- Upright plate in a robot's neck. It holds the servo that nods the head, and stops the head when power is off.
- Datum: nodding axis and the plate's inner face; x rearward, y up.
- Servo: case 40.4 x 20 mm, upright, centred at y = -10.1, passing through the plate. Its ears lie on the inner face, with M3 screws at x = ±5, y = 14.65 and -34.85. Stall torque 1 N m.
- Plate below: 6 mm thick, top at y = -38.2, with a notch 24.2 mm wide and tapped M3 holes in its edge at x = ±7, y = -41.2.
- A 4-40 standoff to the opposite cheek meets it at (16.5, -17).
- Rubber pads move with the head, faces 27 mm above the axis when level, centred 22 mm before and behind it. They must land flat at 14° down and 22° up, with up to 30 N each.
- 10 a year, indoors.

Everything here lies in one plane, so the cheek is a flat 6 mm ABS plate, cut on a CNC router, with its holes drilled. It must not go on a laser, which melts ABS and drives hydrogen cyanide out of it. The cutter leaves round inner corners in the window and beside the tongue; they are filed square, so that the case passes and the shoulders sit down. The servo's four holes are tapped M3, which saves nuts beside the case.

The window leaves 0.25 mm round the case and a wall of 11.75 mm on either side. At stall the walls carry 1 N m / 32 mm = 31 N each. Beside the standoff's hole, where 50 mm² is left, that is about 0.6 MPa.

The top is a roof. Its front slope is turned by 14° and its rear one by 22°, both 27 mm from the axis, so each pad lands flat and no separate stop is needed. The roof overhangs the body to reach under the pads.

At the bottom a 24 mm tongue fits the notch, and the shoulders beside it carry the weight.

The model, in build123d:

```python
"""Servo cheek."""

import math
from build123d import *

SIDES = (-1, 1)  # front and rear along x, below and above along y
M3 = 3
M3_CLEAR = 3.4
PLATE_T = 3
PLY_T = 18
BASE_TOP = 2 * PLY_T
STANDOFF_L = 12.7
LEG_STACK = 4
DECK_Z = BASE_TOP + LEG_STACK * STANDOFF_L
DECK_TOP = DECK_Z + PLATE_T
STD = dict(length=40.4, width=20, ears=54.5, ear_t=2.5, pitch=49.5, across=10, hole=3.4, up=10, down=26.7, axis=10.1, core=1.3,
           boss=13, boss_h=1.6, gear=10, spline=5.9, teeth=25, spline_h=3.8, screw=3, screw_depth=5)
MICRO = dict(length=22.8, width=11.6, ears=32.3, ear_t=2, pitch=28, across=0, hole=2.2, up=4, down=15, axis=5.8, core=1.1,
             boss=11.2, boss_h=5, gear=5.6, spline=4.8, teeth=21, spline_h=3, screw=2, screw_depth=4)
STD_MID, MICRO_MID = (s["axis"] - s["length"] / 2 for s in (STD, MICRO))
STD_EAR_HOLES = [(STD_MID + i * STD["pitch"] / 2, j * STD["across"] / 2) for i in SIDES for j in SIDES]
NECK_T = 6
PAN_BEARING_FLANGE = (20.6, 0.8)
MOUNT_T = 6
MOUNT_Z = DECK_TOP + NECK_T
HUB_FLANGE_T = 4.5
HUB_SHOULDER_H = 0.7
PAN_BEARING_HIGH = MOUNT_Z + MOUNT_T + PAN_BEARING_FLANGE[1]
H_PLATE_Z = PAN_BEARING_HIGH + HUB_SHOULDER_H + HUB_FLANGE_T
TILT_Z = 152
TILT_DOWN, TILT_UP = 12, 20  # the working range, from level
STOP_DOWN, STOP_UP = TILT_DOWN + 2, TILT_UP + 2  # without power the head rests here, on rubber pads
STOP_REACH, STOP_TIP_R = 27, 1.5
PAD_T = 3
CHEEK_TIE_AT = (16.5, -17)
CHEEK_R = 22
CHEEK_DROP = TILT_Z - H_PLATE_Z - NECK_T
TONGUE_W = 24
TONGUE_PAST = 1.5
TONGUE_SCREW_Y = 7
WINDOW_PLAY = 0.5
TOP_PLATE_Z = 30


def tongued_plate(radius, shoulder, tongue):
    """Round about the tilt axis, with its shoulders at y = -shoulder and a tongue beyond them."""
    with BuildPart() as plate:
        with BuildSketch():
            Circle(radius)
            Rectangle(2 * radius, shoulder, align=(Align.CENTER, Align.MAX))
            Rectangle(TONGUE_W, shoulder + tongue, align=(Align.CENTER, Align.MAX))
        extrude(amount=NECK_T)
        with Locations(*[(j * TONGUE_SCREW_Y, -shoulder - NECK_T / 2) for j in SIDES]):
            Hole(M3_CLEAR / 2)
    return plate.part


def cheek_blank():
    """Its top is a roof: the pads under the top plate land flat on the front slope or on the rear one."""
    rest = TOP_PLATE_Z - PAD_T
    front, rear = Vector(-STOP_REACH, rest).rotate(Axis.Z, STOP_DOWN), Vector(STOP_REACH, rest).rotate(Axis.Z, -STOP_UP)
    ridge = Vector(0, rest / math.cos(math.radians(STOP_DOWN + STOP_UP) / 2)).rotate(Axis.Z, (STOP_DOWN - STOP_UP) / 2)
    with BuildPart() as cheek:
        add(tongued_plate(CHEEK_R, CHEEK_DROP, NECK_T + TONGUE_PAST))
        with BuildSketch() as roof:
            Polygon((-CHEEK_R, 0), (CHEEK_R, 0), rear, ridge, front, align=None)
            fillet(roof.vertices().sort_by(Axis.Y)[2:], STOP_TIP_R)
        extrude(amount=NECK_T)
    return cheek.part


with BuildPart() as cheek:
    add(cheek_blank())
    with Locations((0, STD_MID)):
        Box(STD["width"] + WINDOW_PLAY, STD["length"] + WINDOW_PLAY, 2 * NECK_T, mode=Mode.SUBTRACT)
    with Locations(*[(y, x) for x, y in STD_EAR_HOLES]):
        Hole(M3 / 2)
    with Locations(CHEEK_TIE_AT):
        Hole(M3_CLEAR / 2)

result = cheek.part
```
